- Tail of a mechanical bird about 26 mm long; it flicks with every note.
- Datum: its pivot, a 0.6 mm pin across the bird.
- In the body it moves in a slot 1.5 mm wide. The body ends at most 1.4 mm behind the pivot.
- With the tail dropped, a sprung slider touches it 1.9 mm in front of the pivot and 0.6 above. It presses down with up to 0.11 N and so holds the tail up. When the slider rises 0.5 mm, the tail must drop about 16 degrees by its own weight.
- The bird is stowed in a close opening, so nothing may reach more than 8.3 mm behind the pivot.
- It is in full view and has to match the green metal body, with no coating that could clog the slot.
- 36 a year.

The tail falls by weight alone, so most of its metal has to lie behind the pivot. The feathered part is 3.2 mm wide and reaches 7.45 mm back. That is about 13 mm³ acting at 4.4 mm, against 2 mm³ at about 1 mm for the arm in front.

Inside the body it is 1.4 mm wide, which leaves 0.05 mm a side in the slot. It stays that narrow until 1.75 mm behind the pivot, so the wide part never meets the body.

Seen from the side, it is 1.35 mm deep round the 0.65 mm pivot hole, with 0.35 mm of wall. It thins to 0.5 mm at the tip and, when dropped, slopes down by 1.95 mm. The arm is 0.7 mm deep and ends where the slider presses.

Titanium takes its green by anodising, in a film too thin to matter in the slot. The piece is milled on its side and sawn off.

The part in CadQuery (millimetres):

```python
"""Tail, drawn dropped. x runs forward and z up; the pivot lies at x = -8, z = 48.2, not at the origin."""

from math import acos, atan2, cos, degrees, dist, radians, sin
import cadquery as cq

TAIL_PIVOT = (-8.0, 48.2)
TAIL_ARM = (-6.1, 48.45)
MEMBER_W = 1.4
BIRD_PIN = 0.65


def polar(r, angle, about=(0, 0)):
    return about[0] + r * cos(radians(angle)), about[1] + r * sin(radians(angle))


def bearing(a, b):
    return degrees(atan2(b[1] - a[1], b[0] - a[0]))


def front(y):
    """Workplane with x to the right and z up; it extrudes along -y."""
    return cq.Workplane("XZ", origin=(0, y, 0))


def strap(*run):
    """A lever's outline: the run is a chain of (x, y, width), joined by tangents."""
    sketch = cq.Sketch()
    for x, y, width in run:
        sketch = sketch.push([(x, y)]).circle(width / 2).reset()
    for a, b in zip(run, run[1:]):
        way, spread = bearing(a, b), degrees(acos((a[2] - b[2]) / 2 / dist(a[:2], b[:2])))
        start = polar(a[2] / 2, way - spread, a)
        sketch = sketch.polygon([
            start,
            polar(b[2] / 2, way - spread, b),
            polar(b[2] / 2, way + spread, b),
            polar(a[2] / 2, way + spread, a),
            start,
        ])
    return sketch.clean()


lever = strap((*TAIL_ARM, 0.7), (-7, 48.35, 0.7), (*TAIL_PIVOT, 1.35), (-10, 47.65, 0.9), (-15.2, 46.25, 0.5))
tail = front(1.6).placeSketch(lever).extrude(3.2)

cheek_w = 2 - MEMBER_W / 2
cheek_y = (2 + MEMBER_W / 2) / 2
cheeks = (
    cq.Workplane("XY", origin=(0, 0, 45))
    .pushPoints([(-9.75 / 2, -cheek_y), (-9.75 / 2, cheek_y)])
    .rect(9.75, cheek_w)
    .extrude(5)
)
pin = front(1).moveTo(*TAIL_PIVOT).circle(BIRD_PIN / 2).extrude(2)

result = tail.cut(cheeks).cut(pin)
```
